A gantry's runway stands on four columns, and this part closes the top of each one and gives the runway its seat. Take the column's axis as datum, with x across the runway and y along it. Below is a 200 mm square tube with an 8 mm wall; under the middle of each side stands a 12.7 mm rib that reaches 90 mm out from the tube. Above lies the runway's saddle, 400 mm in x and 440 mm in y. Four M16 bolts join the two at x = ±165, y = ±105, and four M16 levelling screws press down at x = ±165, y = ±175. The column carries up to 8 kN downward, and 1.4 kN along the runway acting 230 mm above the seat. It stands indoors; 80 are needed a year.

The seat must reach past the tube to the bolts and to the levelling screws outside them. A plate of 400 × 440 mm does this and leaves 35 mm beyond the screws in x and 45 mm in y. It is S235, laser-cut and drilled, then welded to tube and ribs and painted.

When the runway is being levelled, the four screws can carry the whole 8 kN, 2 kN each, on the overhanging corners. Spreading at 45° from the screw, the bending stress is 3F/t² = 3 × 2,000 / 19.05² = 17 MPa, so 19.05 mm plate is ample for levelling. It can't take the bolts' full pull while the saddle stands on the screws: an M16 of class 8.8 pulls with about 80 kN, 70 mm from the nearest screw, and even over half the plate's width that gives 6 × 80,000 × 70 / (200 × 19.05²) = 463 MPa, against a yield of 235 MPa. So once the runway is level, steel shims must fill the gap round each bolt, and the screws be backed off, before the bolts are tightened; the plate then stays flat under them. The four holes are 17.5 mm, the medium clearance for M16. There are no holes under the levelling screws, because their tips need plain plate to bear on.

CAD program (build123d, mm):

```python
"""Column cap."""

from build123d import *

T19 = 19.05
CLEAR = {3: 3.4, 4: 4.5, 5: 5.5, 6: 6.6, 8: 9, 10: 11, 12: 13.5, 16: 17.5}  # ISO 273 medium


def grid(xs, ys):
    return [(x, y) for x in xs for y in ys]


def corners(a, b, x=0, y=0):
    return grid((x - a, x + a), (y - b, y + b))


CAP = (400, 440)
CAP_BOLTS = corners(165, 105)


def holes(points, d, depth=None, face=Location()):
    with Locations(*[face * Pos(*p) for p in points]):
        Hole(d / 2, depth)


def slab(size, t, radius=0, at=(0, 0)):
    """A rectangular plate on the XY plane."""
    with BuildSketch() as sketch, Locations(at):
        RectangleRounded(*size, radius) if radius else Rectangle(*size)
    extrude(sketch.sketch, t)


with BuildPart() as part:
    slab(CAP, T19, 5)
    holes(CAP_BOLTS, CLEAR[16])

result = part.part
```
